In a hydraulic overload valve, a small ball is held on its seat by a stiff spring. This piece goes between the two.

- Ball: 2.5 mm, on a 1.5 mm hole at the centre of a 118 degree cone.
- The cone is the floor of a 9 mm bore. Oil that passes the ball has to escape along this bore.
- Spring: 8.5 mm outside, 1.6 mm wire, 13 mm long as fitted, pressing with 127 N. Its far end rests on a flat screw.
- The ball must stay centred, and may lift about 1 mm before it meets a firm stop. The spring must never close up solid, at 9.6 mm.
- It works in clean hydraulic oil. 1,500 a year.

One turned piece does three jobs: it centres the ball, guides the spring and limits the lift. The loads are small and it runs in oil, so free-cutting steel from the bar lathe is enough, left bare.

The head is 7.5 mm across and 3.5 mm thick. It carries the spring past the middle of its wire and leaves 0.75 mm all round for the oil. A shallow cone in its face holds the ball. The edge there has a 2 mm chamfer; without it the corner would touch the seat's cone before the ball was home.

The stem is 5 mm across, inside the spring's 5.3 mm, and 12 mm long. It meets the screw after 1 mm of lift, with the spring still 2.4 mm from solid.

The part in FreeCAD (millimetres):

```python
"""Relief guide."""

import FreeCAD as App
import Part
from FreeCAD import Vector

POINT = 0.3  # length of a drill's point, in diameters
RELIEF_BALL = 2.5
GUIDE_D = 7.5
GUIDE_T = 3.5
GUIDE_STEM_D = 5
GUIDE_STEM = 12

head = Part.makeCylinder(GUIDE_D / 2, GUIDE_T, Vector(0, 0, -GUIDE_T))
bottom = min(head.Faces, key=lambda f: f.CenterOfMass.z)
head = head.makeChamfer(2, bottom.Edges)  # clears the seat's cone, and lets the oil by
stem = Part.makeCylinder(GUIDE_STEM_D / 2, GUIDE_STEM)
guide = head.fuse(stem).removeSplitter()

drill_point = Part.makeCone(
    RELIEF_BALL / 2, 0, POINT * RELIEF_BALL, Vector(0, 0, -GUIDE_T)
)

result = guide.cut(drill_point)
Part.show(result)
```
